Three electronic boxes stand side by side on a plywood floor 4 mm thick in an unmanned aircraft, and their screws need more to bite into than the floor alone. Each box has one screw at its front and one at its rear, so there are two rows of three; the screws of a row lie on the centre line and 28 mm to either side. They are 2.2 mm tapping screws, 13 mm long, and pass through box ears 3.5 mm thick. The middle box holds the battery's plug, which is pulled straight up by hand: allow 80 N, shared by its two screws. Below the floor there is 17 mm of room, crossed by two ribs 15 mm either side of the centre line that may be notched 8 mm deep and 20 mm long. One part serves each row, 80 a year.

A screw 13 long, less 3.5 of ear and 4 of floor, still has 5.5 to go. A strip 6 thick under the floor takes all of it, and the point doesn't come through into the space below.

One strip for a row of three is easier to place than three separate blocks, and it also stiffens the floor where the plug's pull arrives, 40 N at the middle screw. Plywood glues to the plywood floor and holds a small tapping screw across its plies. The outline is cut by laser.

The strip is 76 long, which leaves 10 beyond the outer screws against splitting, and 14 wide, so that each screw has about 6 of wood on either side. That width and thickness fit the notches allowed in the ribs. The three pilot holes are 1.7 in diameter and are drilled in a jig, square and clean for the thread.

The part in CadQuery (millimetres):

```python
"""Radio batten."""

import cadquery as cq

BATTEN = (14, 76, 6)
PILOT = 1.7
RADIO_AT = (443, 28)


def make_radio_batten():
    """It gives the screws of the radios and the power module their depth under the floor."""
    return (
        cq.Workplane("XY")
        .box(*BATTEN)
        .faces(">Z")
        .workplane(origin=(0, 0, 0))
        .pushPoints([(0, -RADIO_AT[1]), (0, 0), (0, RADIO_AT[1])])
        .hole(PILOT)
    )


result = make_radio_batten()
```
